Job: carry the electronics of a small aircraft between two body frames, all within reach of a hatch in the right side (x 322 to 500, z 26 to 77).

Datum: x aft from the aircraft's nose, z up from the ground. The right face lies 11.5 mm left of the centre.

- Frames: facing surfaces at x 309 and 516, each 3 thick, with mortises 3.3 wide, z 21.85 to 44.15.
- Body inside at this plane: z 5.3 to 96.7.
- A cross member, 6 thick, stands against the front frame from z 77 up.
- Power board: four M3 on 54 × 34 about x 359, z 51.5.
- Autopilot with radio: four M3 on a 30.5 square about x 414, z 51.5.
- Servo: body 23 × 12, x 462 to 485, centred on z 50.5; M2 screws at x 459.5 and 487.5. It pushes with up to 55 N along x, in the aircraft's centre plane.

Boards and servo weigh about 0.1 kg and see 4 g. 400 a year.

Lying flat, a tray would hide one board under another. Standing on edge, the plate turns every board towards the hatch.

The boards load it with only 0.1 kg × 39 = 4 N. The servo's 55 N runs along the plate, the way it is stiff, but 13 mm from its middle, so it also bends the plate with 55 × 13 = 715 N mm. Beside the servo's opening and the windows above and below it, 52 mm of the height is left: 715 / (52 × 3² / 6) = 9 MPa, where birch plywood bears over 40 MPa along its face grain. So 3 mm birch plywood will do, with the face grain along x, laser-cut because all its features are holes in one flat outline, then varnished.

The plate fills the body's height and bonds to the left half of the shell. Its ends butt against the frames, and a 22 mm high tenon at each end fixes height and angle. A slot open at the top front lets the cross member drop in.

Board holes are 3.3 for M3. The servo's opening is 23.5 × 12.5, so the case slides in and its lugs rest on the wood. Rows of windows up to 42 mm long at top and bottom, and openings behind both boards, take out weight.

The part in build123d (millimetres):

```python
"""Keel. The equipment tray stands on edge, so that every board faces the hatch.

Drawn lying flat: x is the aircraft's x, y is its height z, and the right face lies on z = 0 with the thickness towards the aircraft's left.
"""

import math
from build123d import *

ADD = Mode.ADD
CUT = Mode.SUBTRACT
GLUE = 0.05
PLAY = 0.3  # of a seat that is printed or laser-cut, on its diameter or width
PLY = 3  # frames, keel, shelf and ribs
BELLY = 4
DECK = 98
POD_WALL = 1.0
POD_DRAFT = 1.2  # deck and belly fall away from the seam
FRAME_X = (306, 516, 578)  # front faces of the three frames
MAST_X = FRAME_X[0] + PLY
MAST_T = 6
MAST_Z = 77
KEEL_Y = -11.5  # right face of the keel plate
KEEL_TENON = (22, 44)
BOOM_Z = 60
SERVO_CASE = (-6, 17, -6, 6, -15, 5.5)
SERVO_SCREWS = (-8.5, 19.5)
ARM_BALL = 9.5
SERVO_X = 468  # elevator servo in the pod
POWER_AT = (359, 51.5)
POWER_PITCH = (54, 34)
POWER_PADS = (-16, 16)
STACK_AT = (414, 51.5)
STACK_PITCH = 30.5


def square(centre, pitch_x, pitch_z):
    return [(centre[0] + i * pitch_x / 2, centre[1] + k * pitch_z / 2) for i in (-1, 1) for k in (-1, 1)]


POWER_HOLES, STACK_HOLES = square(POWER_AT, *POWER_PITCH), square(STACK_AT, STACK_PITCH, STACK_PITCH)


def window(x0, x1, y0, y1, r=0.0, mode=CUT):
    with Locations(((x0 + x1) / 2, (y0 + y1) / 2)):
        RectangleRounded(x1 - x0, y1 - y0, r, mode=mode) if r else Rectangle(x1 - x0, y1 - y0, mode=mode)


def holes(spots, d):
    with Locations(*spots):
        Circle(d / 2, mode=CUT)


def roof(y):
    """How far deck and belly have fallen away at y from the seam."""
    return abs(y) * math.tan(math.radians(POD_DRAFT))


z, inset = BOOM_Z - ARM_BALL, POD_WALL + GLUE + roof(KEEL_Y - PLY)
with BuildPart() as keel:
    with BuildSketch():
        window(FRAME_X[0] + PLY, FRAME_X[1], BELLY + inset, DECK - inset, mode=ADD)
        window(FRAME_X[0], FRAME_X[1] + PLY, *KEEL_TENON, mode=ADD)
        holes(POWER_HOLES + STACK_HOLES, 3.3)
        window(SERVO_X + SERVO_CASE[0] - 0.25, SERVO_X + SERVO_CASE[1] + 0.25, z - 6.25, z + 6.25)
        for x in range(318, 500, 49):
            window(x, x + 42, 12, 26, 5)
            window(max(x, MAST_X + MAST_T + 8), x + 42, 77, 90, 5)
        window(MAST_X, MAST_X + MAST_T + PLAY / 2, MAST_Z - PLAY / 2, DECK)
        window(POWER_AT[0] + POWER_PADS[0] - 5, POWER_AT[0] + POWER_PADS[1] + 5, 41, 70, 3)
        holes([STACK_AT], 22)
        holes([(SERVO_X + x, z) for x in SERVO_SCREWS], 2.3)
    extrude(amount=PLY)

result = keel.part
```
